Twenty times a year we need a mount that holds the propeller motor at the tail end of a drone's fuselage. Take the motor's front face and shaft line as datum. The motor, 42 mm across, stands behind the face and has four M3 threads on a 25 mm circle, set at 45° to the vertical; a turning collar 9 mm across stands 4 mm forward out of the face. A level plywood tray lies 39 mm below the shaft, with M3 nuts 18 and 51 mm ahead of the face, 11 mm either side of the middle, reached from above. The trough round it is 54 mm wide. The propeller pushes forward with 45 N and turns with up to 1.2 N m. Rain and cooling air pass through.

The motor's face is upright and the tray is level, so the mount is an angle: 2.5 mm aluminium 5052-H32, laser-cut and bent once with a 3 mm inner radius. It stands the wet and carries heat away from the motor.

It is 46 mm wide, which leaves 4 mm to each wall of the trough. The leg is 58 mm high with 16 mm corners. An 11 mm hole clears the turning collar by 1 mm all round.

The foot runs 58 mm forward, under the thrust, so that the push presses its front end onto the tray. The weakest section is across the rear pair of foot holes: 45 N x 37.8 mm = 1,700 N mm over 40.8 mm³ gives 42 MPa, about a fifth of the yield strength. The motor's torque adds 1.2 / 0.022 = 55 N to each side of the foot, shared by two bolts.

The part in build123d (millimetres):

```python
"""Motor mount. Its origin lies in the plane of the motor's face, on the underside of the foot, 39 below the shaft; x runs aft, z up.

REAR_BAY, MOTOR_X, MOTOR_Z and MOUNT_BOLTS are places in the aircraft, with the shaft at z = 100 and the motor's face at x = 1198.
"""

import math
from build123d import *

PLY = 3  # plywood
M3_CLEAR = 3.4
REAR_BAY = (912, 1126, 48, 58)  # from x, to x, half width, floor
MOTOR_X = 1198
MOTOR_Z = 100
MOTOR_D = 42
MOTOR_CIRCLE = 25  # four M3, the face of a 42 mm outrunner
MOUNT_T, MOUNT_W, MOUNT_FOOT, MOUNT_RADIUS = 2.5, 46, 58, 3
MOUNT_BOLTS = [(x, y) for x in (1147, 1180) for y in (-11, 11)]
MOTOR_TRAY_Z = REAR_BAY[3]


def angle_bracket(foot, height, t, radius, width):
    """A right-angle bend: the foot lies on z = 0 toward -x, the leg stands with its back on x = 0."""
    with BuildPart() as bracket:
        with BuildSketch(Plane.XZ) as section:
            Polygon((-foot, 0), (0, 0), (0, height), (-t, height), (-t, t), (-foot, t), align=None)
            fillet(section.vertices().sort_by_distance((-t, t, 0))[0], radius)
            fillet(section.vertices().sort_by_distance((0, 0, 0))[0], radius + t)
        extrude(amount=width / 2, both=True)
    return bracket.part


MOUNT_Z = MOTOR_TRAY_Z + PLY
MOTOR_BOLTS = [(MOTOR_CIRCLE / 2 * math.cos(a), MOTOR_CIRCLE / 2 * math.sin(a)) for a in (math.radians(45 + 90 * k) for k in range(4))]


def mount_leg():
    """The motor mount's upright, seen along the shaft, over the underside of its foot."""
    with BuildSketch() as leg:
        Rectangle(MOUNT_W, MOTOR_Z - MOUNT_Z + MOTOR_D / 2 - 2, align=(Align.CENTER, Align.MIN))
        fillet(leg.vertices().group_by(Axis.Y)[-1], 16)
        with Locations((0, MOTOR_Z - MOUNT_Z)):
            Circle(5.5, mode=Mode.SUBTRACT)
            with Locations(*MOTOR_BOLTS):
                Circle(M3_CLEAR / 2, mode=Mode.SUBTRACT)
    return leg.sketch


with BuildPart() as mount:
    add(angle_bracket(MOUNT_FOOT, 80, MOUNT_T, MOUNT_RADIUS, MOUNT_W))
    with BuildSketch(Plane.YZ):
        add(mount_leg())
    extrude(amount=-MOUNT_FOOT, mode=Mode.INTERSECT)
    with Locations(*[(x - MOTOR_X, y, MOUNT_T) for x, y in MOUNT_BOLTS]):
        Hole(M3_CLEAR / 2)

result = mount.part
```
